Hair winds along a vacuum cleaner's roller and creeps into the bearing at its driven end. A seal there has to stop it.

- The roller ends in a flat eight-sided shoulder, 13.6 mm across flats, with a 6.5 mm square shank, its corners rounded by 1 mm. Round the shoulder, the end of the rubber sleeve, 22 mm across, lies 0.5 mm further back.
- The shank plugs into a turning journal 11.8 mm across, which lies flush in a 13 mm hole of a fixed round face 19.4 mm across.
- Shoulder and fixed face are 1 mm apart.
- Speed: 1,100 rpm, dry, in fine dust.
- The roller is pulled out by hand for cleaning, and the seal comes with it.
- Drag must be small beside the drive's 0.05 N m.
- 50,000 a year.

Felt suits a dry, dusty gap: it catches fibres, needs no grease and tolerates a roller that runs slightly out of line. A flat ring can be cut from sheet with a steel-rule die, so it needs no mould.

The square measures 8.4 mm over its rounded corners. In a hole of 8.8 mm they would be loose, and the washer could slip off if the roller is stood on end. So the hole is 7.5 mm: each corner presses 0.4 mm into the felt and holds it, and the washer comes out with the roller. Round the square, the hole's edge stretches from 23.6 to 24.3 mm, by 3%, which felt takes without tearing.

The outside is 17 mm, so the felt covers the 13 mm hole and overlaps the fixed face by 2 mm all round. Hair would have to cross that band to reach the journal.

At 1 mm the felt would just fill the gap at the shoulder, without preload. But the shoulder backs only the inner 0.3 to 0.9 mm of the 2 mm band, and behind the rest there would be 0.5 mm of air. Nothing would press the felt to the fixed face, so hair could creep under it. So the felt is 1.5 mm thick: it just reaches the sleeve, and the shoulder squeezes it by a third. The squeezed part of the band measures about 21 mm². At an assumed 0.1 N/mm² and a friction of 0.3, 7 mm from the axis, it drags with 0.004 N m, under a tenth of the drive's 0.05 N m. Its edge rubs at 8.5 mm x 115 rad/s, about 1 m/s. How long it lasts has to be tested.

CAD program (OpenSCAD, mm):

```openscad
// Felt washer.

$fn = 96;

// inner and outer radius, thickness; all before it is fitted
felt_inner = 3.75;
felt_outer = 8.5;
felt_thickness = 1.5;

eps = 0.01;

module band(r0, r1) {
    difference() {
        circle(r1);
        circle(r0);
    }
}

linear_extrude(felt_thickness)
    band(felt_inner, felt_outer);
```
